Two gearmotors lie side by side in the hull of a pipe crawler. This part holds their front ends and carries circuit boards above them. Datum: the motors' mounting faces, midway between their axes.

- Motors: 22 mm diameter, axes at ±11.1, pilot 10 mm, each with two M2.5 threads 8.5 above and below its axis. Reaction torque 1.25 N m each at peak.
- Pinion block: lies against this part 5 mm ahead of the datum and carries it. It has two M2.5 screws at (±18.5, +11.5) and two 3 mm dowels, standing out 3 mm, at (±18.5, -11.5).
- Bay: 46 mm wide, floor 16.5 below the axes.
- Boards: underside 18 above the axes, M2.5 screws at ±14, both 7 and 15.5 behind the datum. Their soldered pins need room below.
- It is lowered in from above with the motors fitted.
- Dry inside; 120 a year.

The motors nearly fill the bay, so the part is what remains round them: a block of 6061, milled, 25 mm long and 45.9 mm wide, which drops in with 0.05 mm at each side.

One slot 22.1 mm high takes both motors, since their cases are only 0.2 mm apart and no wall fits between. It ends at a 5 mm wall with the pilot holes. The side walls are down to 0.8 mm beside the motors, but they only locate. The torque goes into the end wall: 1.25 N m over screws 17 mm apart is 74 N on each.

The screw heads are sunk 2.6 mm into that wall, so the pinion block can lie flat against it. Its threads and dowel holes sit in the solid corners outside the slot.

On top, two rails 7 mm wide and 3 mm high carry the boards and leave room beside them for the pins.

CAD program (build123d, mm):

```python
"""Motor cradle.

The datum lies at x = 0, y = 124, z = 0; the motors' shafts point ahead, to +y, and z is up.
"""

from functools import cache
from math import radians, tan
from build123d import *

X, Y, Z = Vector(1, 0, 0), Vector(0, 1, 0), Vector(0, 0, 1)
SIDES = (1, -1)  # toward +x, toward -x
PITCH = {1.6: 0.35, 2: 0.4, 2.5: 0.45, 3: 0.5, 4: 0.7, 5: 0.8, 6: 1}
CLEAR = {1.6: 1.8, 2: 2.2, 2.5: 2.7, 3: 3.3, 5: 5.3, 6: 6.4}
DOWEL = (3, 8)
DOWEL_PLAY = 0.02
BAY_HALF = 23
BAY_FLOOR = -16.5
DECK = 18  # the level that the boards lie on
MOTOR_D = 22
MOTOR_X = 11.1
MOTOR_FACE = 124
MOTOR_PILOT = 10
MOTOR_SCREW_R = 8.5
CRADLE_Y = (104, 129)
MOUNT_PLAY = 0.05
MOTOR_SINK = (4.8, 2.6)
BLOCK_SCREWS, BLOCK_DOWELS = ([(s * 18.5, e * 11.5) for s in SIDES] for e in SIDES)  # (x, z): the pinion block on the cradle
RAIL_W, RAIL_H = 7, 3  # the boards lie on two rails, with room for their pins beside them
CONTROL_Y = 75
CONTROL_HOLES = [(s * 14, y - CONTROL_Y) for y in (42, 108.5) for s in SIDES]
POWER_Y = 135
POWER_HOLES = [(s * 14, -18) for s in SIDES]


def at(point, z=Z, x=None):
    """The place whose z axis points along z."""
    return Plane(origin=point, z_dir=z, x_dir=x).location


def half_section(points):
    with BuildSketch(Plane.XZ) as section:
        Polygon(*points, align=None)
    return section.sketch


def spun(*points):
    with BuildPart() as solid:
        revolve(half_section(points), Axis.Z)
    return solid.part


def point_of(d):
    return d / 2 * tan(radians(20))


@cache
def drilled(d, depth):
    return spun((0, 0), (d / 2, 0), (d / 2, -depth), (0, -depth - point_of(d)))


def tap_drill(d, depth, pitch=None):
    """Diameter and depth of the hole under a blind thread."""
    pitch = pitch or PITCH[d]
    return d - pitch, depth + 1.6 * pitch


@cache
def tapped(d, depth, pitch=None):
    core, deep = tap_drill(d, depth, pitch)
    return spun((0, 0), (d / 2, 0), (d / 2, -depth), (core / 2, -depth), (core / 2, -deep), (0, -deep - point_of(core)))


THREAD = dict(plate=5.8, lid=4.8, block=4.8, post=5.2, pillar=7.2, floor=4.2, cap=6.6, spigot=5.9, cover=5.8, loop=4.4, base=6.8, axle=14.4, valve=8.5,
              face=5, module=3.1, dump=5.6, cheek=4.5, ring=4.3, board=3.1, trunnion=5.7)  # depths
FLOOR_DOWEL_DEPTH = 4


def rounded_box(u0, u1, v0, v1, radius=0):
    with BuildSketch() as box:
        with Locations(((u0 + u1) / 2, (v0 + v1) / 2)):
            RectangleRounded(u1 - u0, v1 - v0, radius) if radius else Rectangle(u1 - u0, v1 - v0)
    return box.sketch


def motor_slot():
    with BuildSketch() as slot:
        SlotCenterToCenter(2 * MOTOR_X, MOTOR_D + 2 * MOUNT_PLAY)
    return slot.sketch


def mount_outline(top=DECK):
    return rounded_box(MOUNT_PLAY - BAY_HALF, BAY_HALF - MOUNT_PLAY, BAY_FLOOR, top, 1)


def front_plane(y, z=0):
    """(x, z) at that y; its normal points to -y."""
    return Plane.XZ.offset(-y).shift_origin((0, y, z))


def slab(plane, outline, thickness):
    """An outline on that plane, drawn out along the plane's normal."""
    with BuildPart() as solid:
        extrude(plane * outline, thickness, dir=plane.z_dir)
    return solid.part


def posts(ys):
    """The boards' screws that fall between these two y."""
    spots = [(x, CONTROL_Y + y) for x, y in CONTROL_HOLES] + [(x, POWER_Y + y) for x, y in POWER_HOLES]
    return [(x, y, DECK) for x, y in spots if ys[0] < y < ys[1]]


def rails(ys):
    """Seen from above."""
    spots = posts(ys)
    with BuildSketch() as pair:
        for x in {x for x, _, _ in spots}:
            add(rounded_box(x - RAIL_W / 2, x + RAIL_W / 2, ys[0] - 1, max(y for _, y, _ in spots) + 4.5))
    return pair.sketch


def make_motor_mount(ys, slot_end):
    with BuildPart() as mount:
        add(slab(front_plane(ys[1]), mount_outline(), ys[1] - ys[0]))
        add(slab(front_plane(slot_end), motor_slot(), slot_end - ys[0]), mode=Mode.SUBTRACT)
        add(slab(Plane.XY.offset(DECK), rounded_box(-BAY_HALF, BAY_HALF, *ys) - rails(ys), -RAIL_H), mode=Mode.SUBTRACT)
        with Locations(*posts(ys)):
            add(tapped(2.5, THREAD["post"]), mode=Mode.SUBTRACT)
    return mount.part


with BuildPart() as cradle:
    add(make_motor_mount(CRADLE_Y, MOTOR_FACE))
    with Locations(*[at((s * MOTOR_X, CRADLE_Y[1], 0), Y, X) for s in SIDES]):
        Hole((MOTOR_PILOT + DOWEL_PLAY) / 2, CRADLE_Y[1] - MOTOR_FACE)
        with Locations(*[(0, e * MOTOR_SCREW_R) for e in SIDES]):
            CounterBoreHole(CLEAR[2.5] / 2, MOTOR_SINK[0] / 2, MOTOR_SINK[1], CRADLE_Y[1] - MOTOR_FACE)
    with Locations(*[at((x, CRADLE_Y[1], z), Y) for x, z in BLOCK_SCREWS]):
        add(tapped(2.5, THREAD["block"]), mode=Mode.SUBTRACT)
    with Locations(*[at((x, CRADLE_Y[1], z), Y) for x, z in BLOCK_DOWELS]):
        add(drilled(DOWEL[0] + DOWEL_PLAY, FLOOR_DOWEL_DEPTH), mode=Mode.SUBTRACT)

result = cradle.part
```
